Job: hold the end of a gearbox's torque arm, so that the gearbox cannot turn with the wheel axle.

- The pin stands on a 25 mm steel plate and is welded to it. The plate has a bored hole of 25 mm for locating it.
- The arm's end carries a bush with a steel inner sleeve: bore 40 mm, length 50, lying between 52.5 and 102.5 mm from the plate's face.
- The inner sleeve must be clamped endways, with an M12 × 25 bolt and a large washer, 44 mm across and 4 mm thick.
- The arm pushes sideways with up to 27 kN, the gearbox's and motor's weight included, in either direction, at the bush's middle.
- The bush is replaced in service.
- 80 pins a year.

27 kN at 77.5 mm from the plate bends the pin's foot by 2.09 kN m. On 60 mm diameter that is 99 MPa, right beside the weld, so the thick part is 60. Where it steps down to the journal the lever is only 25 mm, and a 40 mm section sees about 108 MPa. S355 takes both and welds without fuss.

A spigot of 24.8 × 20 mm drops into the plate's hole and places the pin before welding.

The journal is 39.97 mm, a slip fit, so a worn bush slides off it once pressed out of the arm. It is 49.5 mm long, half a millimetre short of the sleeve, and the washer therefore clamps the sleeve and not the pin. The M12 thread is 26 mm deep and ends well before the step. All of it is turned from bar.

The part in CadQuery (millimetres):

```python
"""Anchor pin. z = 0 is the face that is welded to the plate, which the names below call the cheek."""

import cadquery as cq

HEAVY_T = 25
SLIP = 0.03  # comes off the shaft of a slip fit
CHEEK_IN = 165
CHEEK_OUT = CHEEK_IN + HEAVY_T
REDUCER_AT = -425
REDUCER_W = 300
ARM_T = 15
BUSH = (40, 70, 50)
ANCHOR_D = 60
ANCHOR_SPIGOT = (25, 20)
ANCHOR_TAP = 26
ARM_AT = REDUCER_AT + REDUCER_W / 2
BUSH_AT = ARM_AT + (ARM_T - BUSH[2]) / 2
PITCH = {3: 0.5, 4: 0.7, 5: 0.8, 6: 1, 8: 1.25, 12: 1.75, 16: 2, 20: 2.5}
DRILL_POINT = 0.3  # height of a 118 degree point over the diameter


def blind_thread(d, depth, pitch=None):
    """Half section of a blind tapped hole that runs down from z = 0, with its drilled run-out."""
    pitch = pitch or PITCH[d]
    core, floor = (d - pitch) / 2, -depth - 3 * pitch
    return [(0, 0), (d / 2, 0), (d / 2, -depth), (core, -depth), (core, floor), (0, floor - 2 * core * DRILL_POINT)]


ANCHOR_SHOULDER = -CHEEK_OUT - BUSH_AT - BUSH[2]
ANCHOR_END = ANCHOR_SHOULDER + BUSH[2] - 0.5

spigot, journal = ANCHOR_SPIGOT[0] / 2 - 0.1, (BUSH[0] - SLIP) / 2
piece = (
    cq.Workplane("XY")
    .circle(ANCHOR_D / 2)
    .extrude(ANCHOR_SHOULDER)
    .faces(">Z")
    .edges()
    .chamfer(1)
    .faces(">Z")
    .workplane()
    .circle(journal)
    .extrude(ANCHOR_END - ANCHOR_SHOULDER)
    .faces(">Z")
    .edges()
    .chamfer(1)
    .faces("<Z")
    .workplane()
    .circle(spigot)
    .extrude(ANCHOR_SPIGOT[1])
    .faces("<Z")
    .edges()
    .chamfer(1)
)
tapped_hole = (
    cq.Workplane("XZ", origin=(0, 0, ANCHOR_END))
    .polyline(blind_thread(12, ANCHOR_TAP))
    .close()
    .revolve(360, (0, 0, 0), (0, 1, 0))
)

result = piece.cut(tapped_hole)
```
